- Moves a small robot arm along a level slide. 2 a year, indoors.
- Datum: the arm's upright waist axis and the carriage's top face; x along the slide.
- Two steel guide blocks, tops at z = -12, M3 threads 3 deep at (±8, ±14.5) and (±8, ±29.5). The waist's metal foot, 40 mm across, is screwed to the inner four and carries the arm.
- Drive screw along x at y = 0, z = -19. Its nut has a 22 mm flange, a 10.2 mm body and holes on a 16 mm circle. Thrust 110 N.
- Waist motor hangs below at y = 61: 42.3 mm square, M3 on 31 mm, 22 mm pilot. Its belt needs 2.5 mm of adjustment.
- Two lugs on the turning arm must be stopped near x = -37, z = 19 to 28, at 1.3 N m.
- A cable chain ends at (-27, 101), z = 14.
- The slide's home switch, a Hall sensor, sits in the end plate on the -x side, at y = 25, z = -5. It answers to a magnet 4 mm across and 2 thick, glued flush into the carriage's end face.

Nut, motor, stop and cable chain all meet here at different heights. Printing joins them in one PETG piece; milled, it would be several pieces or much waste.

The plate is 12 mm thick, to reach down to the guide blocks. A 40.4 mm hole lets the waist's foot through to the steel, so the arm's overturning moment never enters the plastic. Four screws at the outer block holes hold the carriage itself.

The nut sits on a lug 10 mm thick and 23 wide. Thrust acts 12 mm below its root: 110 N x 12 mm / (23 x 10² / 6) = 3.4 MPa, acceptable across printed layers. A tunnel under the plate clears the nut's flange by 1 mm.

The motor's shelf is 5 mm thick, with slots for the belt's adjustment and shallow recesses for wide washers. A post 7 x 24 mm and 28 high stops the waist at both ends. The chain's shelf stands on a riser and has tie holes, so no pull reaches the plugs.

The model, in CadQuery:

```python
"""Carriage. Its top is z = 0, with the waist on the z axis."""

import cadquery as cq

CLEAR = {3: 3.4, 4: 4.5, 5: 5.5, 6: 6.6}
PILOT = 2.3  # for 2.9 tapping screws
WIDE_WASHER = {3: (3.2, 9, 0.8), 5: (5.3, 15, 1.2), 6: (6.4, 18, 1.6)}  # ISO 7093: bore, outside, thickness
LEAD_IN, GLUE = 0.4, 0.2  # a printed seat's chamfer, and its play for the epoxy: the printer scatters too much for a press fit
MAGNET_D = 4
MAGNET_L = 2
TIE_HOLE = 4
TIE_T = 1
CARRIAGE_BUNDLE = 15
DECK_T = 5
BASE_Z = 88
PILLAR_L = 117
POST = 20
POST_L = 200
LOW_Z = BASE_Z + PILLAR_L + DECK_T
MID_Z = LOW_Z + POST_L + DECK_T
TOP_Z = MID_Z + POST_L + DECK_T
SLIDE_Y, SCREW_H = 35, 23
BEAM_Y = 22
SLIDE_HOME = (-25, 14)
GUIDE_H = 10
BLOCK_HOLES = (16, 15)
NUT_CIRCLE = 16
CARRIAGE_BACK, CARRIAGE_FRONT, CARRIAGE_W, CARRIAGE_T, LUG_X, LUG_T, TUNNEL = 41, 32, 70, 12, -31, 10, 7
BLOCK_COUNTERBORE = 2.5
SCREW_Z = TOP_Z + SCREW_H
CARRIAGE_Z = TOP_Z + POST + GUIDE_H + CARRIAGE_T
CHAIN_W = 26
CHAIN_R = 28
CHAIN_FOOT, CHAIN_HEAD_X = (16, 136), -27  # its end pins: on the deck, and from the waist
CHAIN_SCREWS = [(-17, -6), (-17, 6)]
CHAIN_TIE = -34
CHAIN_HEAD, SHELF_H = (CHAIN_HEAD_X, CHAIN_FOOT[1] - SLIDE_Y), TOP_Z + 2 * CHAIN_R - CARRIAGE_Z
NEMA = 42.3
NEMA_HOLES = 31
NEMA_PILOT = 22
NEMA_WALL = 5
WAIST_CENTRES = 61
SLACKEN, TIGHTEN, WASHER_SINK = 1.5, 1, 0.8  # each belt's motor slides in slots
DRUM_D = 64
SPINDLE_FOOT = 40
POST_W = 24
POST_H = 28


def block(x, y, z):
    size = [span[1] - span[0] for span in (x, y, z)]
    return cq.Workplane("XY", origin=(x[0], y[0], z[0])).box(*size, centered=False)


def rounded(size, radius, at, z0, z1):
    return (
        cq.Workplane("XY", origin=(at[0], at[1], z0))
        .rect(*size)
        .extrude(z1 - z0)
        .edges("|Z")
        .fillet(radius)
    )


def belt_slots(body, width, places, depth):
    """Slots in which places can move along y: toward -y to put the belt on, and back to tension it."""
    shift = (TIGHTEN - SLACKEN) / 2
    return (
        body.copyWorkplane(cq.Workplane("XY"))
        .pushPoints([(x, y + shift) for x, y in places])
        .slot2D(SLACKEN + TIGHTEN + width, width, 90)
        .cutBlind(-depth)
    )


axis = SCREW_Z - CARRIAGE_Z

carriage = (
    rounded(
        (CARRIAGE_BACK + CARRIAGE_FRONT, CARRIAGE_W), 4, ((CARRIAGE_FRONT - CARRIAGE_BACK) / 2, 0), -CARRIAGE_T, 0
    )
    .union(rounded((NEMA + 4, WAIST_CENTRES + 8), 5, (0, WAIST_CENTRES / 2 + 19), -NEMA_WALL, 0))
    .cut(block((-CARRIAGE_BACK, CARRIAGE_FRONT), (-11.5, 11.5), (-CARRIAGE_T, -TUNNEL)))
)

# lug for the screw's nut
lug_plane = cq.Workplane("YZ", origin=(LUG_X, 0, axis))
lug = (
    block((LUG_X, LUG_X + LUG_T), (-11.5, 11.5), (axis, -TUNNEL))
    .union(lug_plane.circle(23 / 2).extrude(LUG_T))
    .cut(lug_plane.circle(10.5 / 2).extrude(LUG_T))
    .cut(lug_plane.polarArray(NUT_CIRCLE / 2, 45, 360, 4).circle(PILOT / 2).extrude(LUG_T))
)
carriage = carriage.union(lug)

carriage = carriage.union(
    block((-CARRIAGE_BACK, -DRUM_D / 2 - 2), (-POST_W / 2, POST_W / 2), (0, POST_H))
)
magnet = (
    cq.Workplane("YZ", origin=(-CARRIAGE_BACK, -SLIDE_HOME[0], axis + SLIDE_HOME[1]))
    .circle((MAGNET_D + GLUE) / 2)
    .extrude(MAGNET_L)
)
carriage = carriage.cut(magnet)

# seat for the spindle's foot
r = SPINDLE_FOOT / 2 + 0.2
seat = (
    cq.Workplane("XZ")
    .polyline([(0, 0), (r + LEAD_IN, 0), (r, -LEAD_IN), (r, -CARRIAGE_T), (0, -CARRIAGE_T)])
    .close()
    .revolve(360, (0, 0, 0), (0, 1, 0))
)
carriage = (
    carriage.cut(seat)
    .copyWorkplane(cq.Workplane("XY"))
    .rarray(BLOCK_HOLES[0], 2 * BEAM_Y + BLOCK_HOLES[1], 2, 2)
    .cboreHole(CLEAR[3], 6.2, BLOCK_COUNTERBORE, CARRIAGE_T)
)

x, lane = CHAIN_HEAD[0], CHAIN_HEAD[1] - CHAIN_W / 2  # shelf for the cable chain, on a riser beside its lane
tie_y = (CARRIAGE_BUNDLE + TIE_T) / 2
shelf = (
    rounded(
        (6 - CHAIN_TIE, CHAIN_W + 14), 2, (x + CHAIN_TIE / 2 - 3, CHAIN_HEAD[1] - 7), SHELF_H - DECK_T, SHELF_H
    )
    .copyWorkplane(cq.Workplane("XY", origin=(CHAIN_HEAD[0], CHAIN_HEAD[1], SHELF_H)))
    .pushPoints(CHAIN_SCREWS)
    .hole(CLEAR[3], DECK_T)
    .copyWorkplane(cq.Workplane("XY", origin=(CHAIN_HEAD[0], CHAIN_HEAD[1], SHELF_H)))
    .pushPoints([(CHAIN_TIE, -tie_y), (CHAIN_TIE, tie_y)])
    .hole(TIE_HOLE, DECK_T)
)
carriage = (
    carriage.union(block((x - 18, 0), (lane - 14, lane - 4), (-NEMA_WALL, 0)))
    .union(block((x - 18, x), (lane - 14, lane - 4), (0, SHELF_H)))
    .union(shelf)
)

screws = [(i * NEMA_HOLES / 2, WAIST_CENTRES + j * NEMA_HOLES / 2) for i in (-1, 1) for j in (-1, 1)]
carriage = belt_slots(carriage, NEMA_PILOT + 0.3, [(0, WAIST_CENTRES)], NEMA_WALL)
carriage = belt_slots(carriage, CLEAR[3], screws, NEMA_WALL)
carriage = belt_slots(carriage, WIDE_WASHER[3][1] + 0.5, screws, WASHER_SINK)

result = carriage
```
